Lower body half of a folding toy quadcopter, 200,000 a year, dry use. Datum: floor under the centre, nose −y, mm. The upper shell meets it at z 18, with 1.7 screws at (±18,−18) and in the hinges. Hinges: (±48,±57.5). Each arm's eye, 9 wide, bore 4.8, lies above z 15.2 and turns 132° inward from 30° off the cross axis. A 10 N push acts 38.5 out, past open. A detent leaf's 3 mm eye sits 15.1 inboard, 4.4 to the folding side, on a peg of the upper shell that ends at z 14.3. Folded pods reach x ±26.9. The battery, 27.6×10.6, slides from the tail at z 1.1 to y −8; its latch, 12 wide, ends at y 60. Its plug, 9×4.5×5, faces y −9.4 at z 2.9. The camera, 19×12.4, on 3.1 pegs with 5×1 rubber rings, tilts 60° down about y −67.3, z 11.3. Video board: 22×24, y −37, z 4.8, on 1.4 screws at (8.5,−27.5) and (−8.5,−46.5).

Everything here can open upward or downward, so I mould it in ABS without slides. The floor is 1.0 thick and the flanks 1.2, inside the folded pods.

Each hinge gets a lower jaw with a short 4.6 post. The push makes 10 × 38.5 = 385 N·mm, so the open stop is a solid corner with a web into the jaw. A curved wall round the leaf's eye stops the folded arm.

The battery runs between walls 28 apart. Two hooks hold its front down at z 11.9; the mould forms them through windows in the floor. The latch drops into a window that ends at y 60.35, which leaves 0.35 of play.

The camera's pegs drop into slots 3.3 wide. Cheeks 20.5 apart leave 0.75 on each side for a 1.0 ring, so it is squeezed by a quarter. Bosses carry the video board. A slotted block takes the plug, which is glued in, as the slot is open at the top.

The part in CadQuery (millimetres):

```python
"""Hull."""

from math import copysign, cos, radians, sin, tan
import cadquery as cq

WALL = 1.0
DRAFT = 1.0
BORE_DRAFT = 0.6  # on ribs, bosses and in bores
SEAM_Z = 18  # hull to upper shell
DECK_Z = 29  # top of the upper shell
PIVOT_X, PIVOT_Y = 48, 57.5
ARM_ANGLE = 30  # open, from the cross axis
FOLD = 132
CORNERS = {"front left": (1, -1), "front right": (-1, -1), "rear left": (1, 1), "rear right": (-1, 1)}
CAMERA_Y, CAMERA_Z = -67.3, 11.3
CAMERA_TILT = 60
TAIL_Y, NOSE_JOINT_Y = 64.5, -61
SIDE_AT_SEAM = [(25.2, NOSE_JOINT_Y), (25.5, -45), (25.5, 0), (24.8, 32), (22.5, 52), (17.5, TAIL_Y)]
CHIN_AT_SEAM, CHIN_R = (14.3, -70.4), 4.5
BILGE_Z = 4.5
FLANK_WALL, FLANK_Y = 1.2, 46  # the hull is thicker between the stubs and beside camera and battery
RIB_T = 1.3  # hooks of the battery bay
SIDE_AT_BILGE = [(13, -69.9), (21, -57), (24.8, -44), (25.1, 0), (24.4, 32), (22, 51.6), (17.2, 64.2)]
SIDE_AT_BELLY = [(10, -54), (17.5, -50), (23.4, -42), (24.2, 0), (23.5, 31), (21, 51), (16.4, 63.4)]
BODY_SCREWS = [(s * 18, -18) for s in (1, -1)]
VENTS = [(-5.5, 5.5, (-46, -26)), (-15, 15, range(-41, -30, 5)), (-12, 12, (-21,)), (-9, 9, range(-2, 14, 5)), (-12, 12, range(18, 44, 5)),
         *[(s * 17, s * 22, (-7, -2, *range(18, 34, 5))) for s in (1, -1)]]  # from x, to x and ys of the slots under video board and cell, and beside the bay
VENT_W = 3
SCREW_SEAT_Z, SPIGOT_Z = 16, 17
BOSS_D, WELL_D, HEAD_ROOM_D = 3.8, 5.7, 3.6  # for the 1.7 screws
CLEAR_D = 1.9
SMALL_BOSS_D = 3.2
SMALL_PILOT_D = 1.1
STUB = [(-36, 8.1), (3, 7), (5.5, 5.4)]  # x, half width
STUB_LOW_Z = 13
JAW_LOW_Z = 15.15
WINDOW_X = -16.5
WINDOW_Z = 14.9
FOOT_AT_STUB = [(-36, 7.9), (-23, 7.5), (-19, 1.5)]
FOOT_AT_BILGE = [(-36, 7.7), (-23.3, 7.3), (-21.6, 1.5)]
FOOT_AT_FLOOR = [(-36, 6.8), (-25.4, 6.4), (-23.8, 1.3)]
POST_D = 4.6
POST_Z = 17.2
PIVOT_SEAT_Z = 14.5
STOP_LOW_X = 2
STOP_WEB = (-2, -2.5)
DETENT_ANGLE = 180 + FOLD / 2  # from the open arm's direction, round the hinge to where the leaf's nose enters a notch in the arm's eye
NOTCH_DEPTH = 0.85
NOTCH_RAMP = 52
LEAF_T = 0.3
LEAF_Z = 16
LEAF_BEND_R = 1.2
LEAF_PEG_D = 3
LEAF_BENDS = [(0.6, 2 * NOTCH_RAMP, LEAF_BEND_R), (0.4, -NOTCH_RAMP - 4, LEAF_BEND_R), (8, -5, LEAF_BEND_R), (5.3, -270, LEAF_PEG_D / 2)]  # flat before it, angle, inner radius: nose, neck, knee and eye
BEAM_W = 9
CAMERA_H = 12.4
PEG_D = 3.1
PEG_END_X = 11.9
PEG_PLAY = 0.1
SILL_Z = 4.4
CHEEK_X = 10.25
PACK_W, PACK_FRONT_Y, PACK_Z, PACK_H, PACK_WALL, PACK_PLAY = 27.6, -8, 1.1, 10.6, 0.8, 0.2
LATCH_W = 12
LATCH_ROOT_Y = 48.7
LATCH_TIP_Y = 60
LATCH_PLAY = 0.35
HOOK_Y, HOOK_L, HOOK_FLAT, HOOK_RISE, HOOK_REACH = 2, 9, 3, 2.5, 1.6
CONNECTOR = (9, 4.5, 5)
VIDEO_Y = -37
VIDEO_Z = 4.8
VIDEO_SCREWS = [(8.5, 9.5), (-8.5, -9.5)]


def lean(height, draft=DRAFT):
    return abs(height) * tan(radians(draft))


def inset(points, by):
    """An anticlockwise outline, moved inward."""
    moved = []
    for before, here, after in zip([points[-1], *points[:-1]], points, [*points[1:], points[0]]):
        a, b = (cq.Vector(*here) - cq.Vector(*before)).normalized(), (cq.Vector(*after) - cq.Vector(*here)).normalized()
        k = by / (1 + a.dot(b))
        moved.append((here[0] - k * (a.y + b.y), here[1] + k * (a.x + b.x)))
    return moved


def about_y(half):
    """The whole outline from its +x half, given with y rising."""
    return [*half, *[(-x, y) for x, y in reversed(half) if x]]


def about_x(half):
    """The whole outline from its +y half, given with x rising."""
    return [*[(x, -y) for x, y in half], *reversed(half)]


def oblong(x0, x1, y0, y1):
    (x0, x1), (y0, y1) = sorted((x0, x1)), sorted((y0, y1))
    return [(x0, y0), (x1, y0), (x1, y1), (x0, y1)]


def wire_at(points, z, radius=0, count=None):
    """With a count, only so many corners are rounded, the foremost first."""
    wire = cq.Wire.makePolygon([cq.Vector(x, y, z) for x, y in points], close=True)
    return wire.fillet2D(radius, sorted(wire.Vertices(), key=lambda v: v.Y)[:count]) if radius else wire


def stack(*levels):
    """A faceted solid through outlines (z, points), (z, points, corner radius) or (z, points, corner radius, count)."""
    return cq.Solid.makeLoft([wire_at(points, z, *radius) for z, points, *radius in sorted(levels, key=lambda level: level[0])], True)


def prism(points, z0, z1, draft=BORE_DRAFT, radius=0):
    """An outline drawn from z0 to z1, narrowing by its draft."""
    by = lean(z1 - z0, draft)
    return stack((z0, points, radius), (z1, inset(points, by), radius and radius - by))


def peg(at, d, z0, z1, draft=BORE_DRAFT):
    """A round boss or core pin of diameter d at z0, narrowing towards z1."""
    foot, way = cq.Vector(*at, z0), cq.Vector(0, 0, 1 if z1 > z0 else -1)
    if draft:
        return cq.Solid.makeCone(d / 2, d / 2 - lean(z1 - z0, draft), abs(z1 - z0), foot, way)
    return cq.Solid.makeCylinder(d / 2, abs(z1 - z0), foot, way)


def pointed(at, d, z0, z1, point=0.3, draft=0):
    """A peg whose end has a lead-in; with a negative point, a hole whose mouth at z1 has one."""
    way = 1 if z1 > z0 else -1
    r = d / 2 - lean(z1 - z0, draft)
    profile = [(0, z0), (d / 2, z0), (r, z1 - way * abs(point)), (r - point, z1), (0, z1)]
    return cq.Workplane("XZ").polyline(profile).close().revolve(360, (0, 0, 0), (0, 1, 0)).translate((*at, 0)).val()


def polar(r, angle):
    return r * cos(radians(angle)), r * sin(radians(angle))


def arm_angle(sx, sy):
    return sy * ARM_ANGLE if sx > 0 else 180 - sy * ARM_ANGLE


def arm_place(sx, sy):
    return cq.Location(cq.Vector(sx * PIVOT_X, sy * PIVOT_Y, 0), cq.Vector(0, 0, 1), arm_angle(sx, sy))


def at_stubs(*solids):
    """Copies on all four stubs, each with its +y towards the middle of the body."""
    return [(s if sx * sy < 0 else s.mirror("XZ")).moved(arm_place(sx, sy)) for sx, sy in CORNERS.values() for s in solids]


def both_sides(*solids):
    return [copy for s in solids for copy in (s, s.mirror("YZ"))]


def together(solids):
    """Several solids, to be joined or cut in one step."""
    return cq.Workplane().newObject(solids)


def leaf_arcs():
    """Each bend of the detent leaf as its centre, the heading into it, its angle and its middle radius. The nose lies in the notch, on -y."""
    heading, r = 180 - NOTCH_RAMP, LEAF_BEND_R + LEAF_T / 2
    at = cq.Vector(0, NOTCH_DEPTH - BEAM_W / 2 - LEAF_NOSE_R) + cq.Vector(*polar(r, heading - 90)) - cq.Vector(*polar(LEAF_BENDS[0][0], heading))
    arcs = []
    for flat, angle, inner in LEAF_BENDS:
        r, side = inner + LEAF_T / 2, copysign(90, angle)
        centre = at + cq.Vector(*polar(flat, heading)) + cq.Vector(*polar(r, heading + side))
        arcs.append((centre, heading, angle, r))
        heading += angle
        at = centre - cq.Vector(*polar(r, heading + side))
    return arcs


LEAF_NOSE_R = LEAF_BEND_R + LEAF_T
LEAF_FRAME = cq.Location(cq.Vector(0, 0, 0), cq.Vector(0, 0, 1), DETENT_ANGLE - 270)
LEAF_PEG = (LEAF_FRAME * cq.Location(leaf_arcs()[-1][0])).toTuple()[0][:2]


def stub_outline(wall=0):
    return inset(about_x(STUB), wall)


STOP_Y = -BEAM_W / 2 - 0.02


def stub_window(z0, z1):
    """The opening between the jaws."""
    return prism([(2.5, STOP_Y), (9, STOP_Y), (9, 10), (WINDOW_X, 10), (WINDOW_X, 5), (0, 0)], z0, z1, 0)


def open_stop(start_x, root_z, jaw_z):
    """One shell's half of the solid corner against which the open arm lies, and the web that ties its root into the jaw."""
    outline = lambda x, y: [(x, -6.5), (3, -6.5), (5, -5.2), (5, y), (x, y)]
    return prism(outline(start_x, STOP_Y), root_z, SEAM_Z, 0), prism(outline(*STOP_WEB), root_z, jaw_z, 0)


def knee_place():
    """On the back of the leaf's knee, with +y through the leaf."""
    centre, heading, angle, r = leaf_arcs()[2]
    middle = heading + angle / 2
    return LEAF_FRAME * cq.Location(centre + cq.Vector(*polar(r + LEAF_T / 2, middle + 90)), cq.Vector(0, 0, 1), middle - 180)


def folded_stop():
    """A curved wall round the leaf's eye, against which the folded arm lies."""
    r = cq.Vector(*LEAF_PEG).dot(cq.Vector(*polar(1, FOLD + 90))) - BEAM_W / 2 - 0.05
    wall = peg((0, 0), 2 * r, SEAM_Z, STUB_LOW_Z + WALL / 2, -BORE_DRAFT).cut(peg((0, 0), LEAF_PEG_D + 1.4, STUB_LOW_Z, SEAM_Z + 1, -BORE_DRAFT))
    return wall.intersect(prism([(0, 0), polar(8, -40), polar(8, 15), polar(8, 60)], STUB_LOW_Z, SEAM_Z + 1)).translate(cq.Vector(*LEAF_PEG, 0))


def hull_body(wall=0):
    """The hull's skin, or with a wall the rooms in it."""
    top, more = SEAM_Z + 0.5 * bool(wall), (FLANK_WALL / WALL - 1) * wall
    sides = lambda half: inset(about_y([(x - more * (abs(y) < FLANK_Y), y - more * ((y > TAIL_Y - 1) - (y < CAMERA_Y))) for x, y in half]), wall)
    levels = [(top, sides([CHIN_AT_SEAM, *SIDE_AT_SEAM])), (BILGE_Z + 0.8 * wall, sides(SIDE_AT_BILGE)), (wall, inset(about_y(SIDE_AT_BELLY), 0.85 * wall))]
    trunk = stack(*[(*level, CHIN_R - wall, 2) for level in levels])
    under = [(STUB_LOW_Z + wall, stub_outline(wall + 0.1))] if wall else [(STUB_LOW_Z + 0.6, stub_outline(0.08)), (STUB_LOW_Z, stub_outline(0.6))]
    foot = stack((STUB_LOW_Z + 0.8 + 0.5 * wall, inset(about_x(FOOT_AT_STUB), wall)), (BILGE_Z - 1.5 + 0.5 * wall, inset(about_x(FOOT_AT_BILGE), wall)), (wall, inset(about_x(FOOT_AT_FLOOR), 0.7 * wall)))
    return [trunk, *at_stubs(stack((top, stub_outline(wall)), *under), foot)]


PACK_TOP_Z = PACK_Z + PACK_H
BAY_X = PACK_W / 2 + PACK_PLAY
SILL_Y = CAMERA_Y + (CAMERA_H / 2 - (CAMERA_Z - SILL_Z) * cos(radians(CAMERA_TILT))) / sin(radians(CAMERA_TILT))
CONNECTOR_Z = PACK_Z + PACK_WALL + 1
PLUG_FACE_Y = PACK_FRONT_Y - 1.4


def camera_pocket():
    """Its mouth leads the friction rings in."""
    return stack(*[(z, oblong(-CHEEK_X - by, CHEEK_X + by, -80, SILL_Y)) for z, by in ((0, -0.12), (SEAM_Z - 1, 0.06), (SEAM_Z + 1, 0.6))])


def peg_slots():
    """Open upwards, with a round bottom under each peg of the camera."""
    r, end = PEG_D / 2 + PEG_PLAY, PEG_END_X + 0.4
    return (
        cq.Workplane("YZ", origin=(-end, CAMERA_Y, CAMERA_Z))
        .moveTo(-r, 0)
        .threePointArc((0, -r), (r, 0))
        .lineTo(r + 0.1, 8)
        .lineTo(-r - 0.1, 8)
        .close()
        .extrude(2 * end)
    )


def battery_mouth():
    return prism(oblong(-BAY_X, BAY_X, TAIL_Y - 4, TAIL_Y + 2), WALL, SEAM_Z + 1, -BORE_DRAFT)


def over_hooks(lift=0):
    """All that lies above the underside of the battery hooks, which rises towards the tail as a lead-in."""
    low, knee, end = PACK_TOP_Z + PACK_PLAY + lift, HOOK_Y + HOOK_FLAT, HOOK_Y + HOOK_L + 1
    outline = [(HOOK_Y - 1, low), (knee, low), (end, low + HOOK_RISE * (end - knee) / (HOOK_L - HOOK_FLAT)), (end, DECK_Z), (HOOK_Y - 1, DECK_Z)]
    return cq.Workplane("YZ", origin=(-PACK_W, 0, 0)).polyline(outline).close().extrude(2 * PACK_W).val()


def hook_windows():
    """The openings in the floor through which the mould forms the battery hooks."""
    return both_sides(prism(oblong(BAY_X - HOOK_REACH - 1, BAY_X, HOOK_Y - 0.2, HOOK_Y + HOOK_L + 0.2), SEAM_Z - 2, -1, -BORE_DRAFT).cut(over_hooks()))


def screw_wells():
    return [*[peg(at, HEAD_ROOM_D, SCREW_SEAT_Z, -1, -BORE_DRAFT) for at in BODY_SCREWS], *at_stubs(peg((0, 0), HEAD_ROOM_D, PIVOT_SEAT_Z, STUB_LOW_Z - 1, -BORE_DRAFT))]


floor = WALL / 2
plug_x, plug_back = CONNECTOR[0] / 2 + 0.05, PLUG_FACE_Y - CONNECTOR[1]
fittings = (
    cq.Workplane()
    .union(together([peg(at, WELL_D, SEAM_Z, -1, -BORE_DRAFT) for at in BODY_SCREWS]))
    .union(together(both_sides(prism(oblong(CHEEK_X + 0.05, CHEEK_X + 1.7, CHIN_AT_SEAM[1], CAMERA_Y + 4), SEAM_Z, 1, -BORE_DRAFT))))
    .union(prism(oblong(-CHEEK_X - 0.5, CHEEK_X + 0.5, SILL_Y - 1, SILL_Y + 1.2), SILL_Z, 1, 0))
)
hull = (
    cq.Workplane()
    .union(together(hull_body()))
    .cut(together(hull_body(WALL)))
    .union(fittings.intersect(hull_body(WALL / 2)[0]))
)
# lower jaws: each has the short post for the pivot's screw, both stops, a socket for the leaf's peg and a rib under the leaf
hull = (
    hull.cut(together(at_stubs(stub_window(WINDOW_Z, SEAM_Z + 1))))
    .union(together(at_stubs(peg((0, 0), BEAM_W + 0.3, STUB_LOW_Z + floor, JAW_LOW_Z, 2), pointed((0, 0), POST_D, JAW_LOW_Z, POST_Z, 0.4), *open_stop(STOP_LOW_X, STUB_LOW_Z + floor, WINDOW_Z))))
    .union(together(at_stubs(folded_stop(), peg(LEAF_PEG, LEAF_PEG_D + 2.2, STUB_LOW_Z + floor, LEAF_Z - 0.1, 2), prism(oblong(-0.6, 0.6, -4, 1.5), STUB_LOW_Z + floor, LEAF_Z - 0.1, DRAFT).moved(knee_place()))))
    .cut(together(at_stubs(pointed(LEAF_PEG, LEAF_PEG_D - 0.05, STUB_LOW_Z + WALL, LEAF_Z - 0.1, -0.2, -BORE_DRAFT), peg((0, 0), CLEAR_D, STUB_LOW_Z, SEAM_Z, 0))))
    .cut(together(screw_wells()))
    .cut(together([s for at in BODY_SCREWS for s in (peg(at, BOSS_D + 0.1, SPIGOT_Z, SEAM_Z + 1, 0), peg(at, CLEAR_D, SCREW_SEAT_Z - 1, SEAM_Z, 0))]))
)
# camera pocket, with slots for the pegs
hull = hull.cut(camera_pocket()).cut(peg_slots())
# battery bay: mouth, rails, hooks, latch window and the connector's seat
leg = prism(oblong(BAY_X - 0.2, BAY_X + 1.5, HOOK_Y - 0.1, HOOK_Y + HOOK_L + 0.1), floor, SEAM_Z)
hook = prism(oblong(BAY_X - HOOK_REACH, BAY_X + 0.5, HOOK_Y + 0.15, HOOK_Y + HOOK_L - 0.15), PACK_TOP_Z, SEAM_Z).intersect(over_hooks())
hull = (
    hull.cut(battery_mouth())
    .union(together(both_sides(prism(oblong(BAY_X, BAY_X + WALL, HOOK_Y + HOOK_L + 2, TAIL_Y - 5), floor, 3))))
    .union(together(both_sides(leg.fuse(hook).cut(over_hooks(RIB_T)))))
    .cut(together(hook_windows()))
    .cut(prism(oblong(-LATCH_W / 2 - 2, LATCH_W / 2 + 2, LATCH_ROOT_Y + 3, LATCH_TIP_Y + LATCH_PLAY), -1, 2, 0, 1.5))
    .union(prism(oblong(-plug_x - 1.4, plug_x + 1.4, plug_back - 1.4, PACK_FRONT_Y), floor, CONNECTOR_Z + CONNECTOR[2]))
    .cut(prism(oblong(-plug_x + 0.05, plug_x - 0.05, plug_back, PLUG_FACE_Y), CONNECTOR_Z, SEAM_Z, -BORE_DRAFT))
    .cut(prism(oblong(-plug_x + 1.2, plug_x - 1.2, plug_back - 2, PACK_FRONT_Y + 1), WALL, SEAM_Z, -BORE_DRAFT))
    .cut(together([prism(oblong(x0, x1, y - VENT_W / 2, y + VENT_W / 2), -1, 2, 0, 1) for x0, x1, ys in VENTS for y in ys]))
)
# bosses of the video board
hull = (
    hull.union(together([peg((x, VIDEO_Y + y), SMALL_BOSS_D, VIDEO_Z, floor, -DRAFT) for x, y in VIDEO_SCREWS]))
    .cut(together([pointed((x, VIDEO_Y + y), SMALL_PILOT_D, WALL, VIDEO_Z, -0.25) for x, y in VIDEO_SCREWS]))
)

result = hull
```
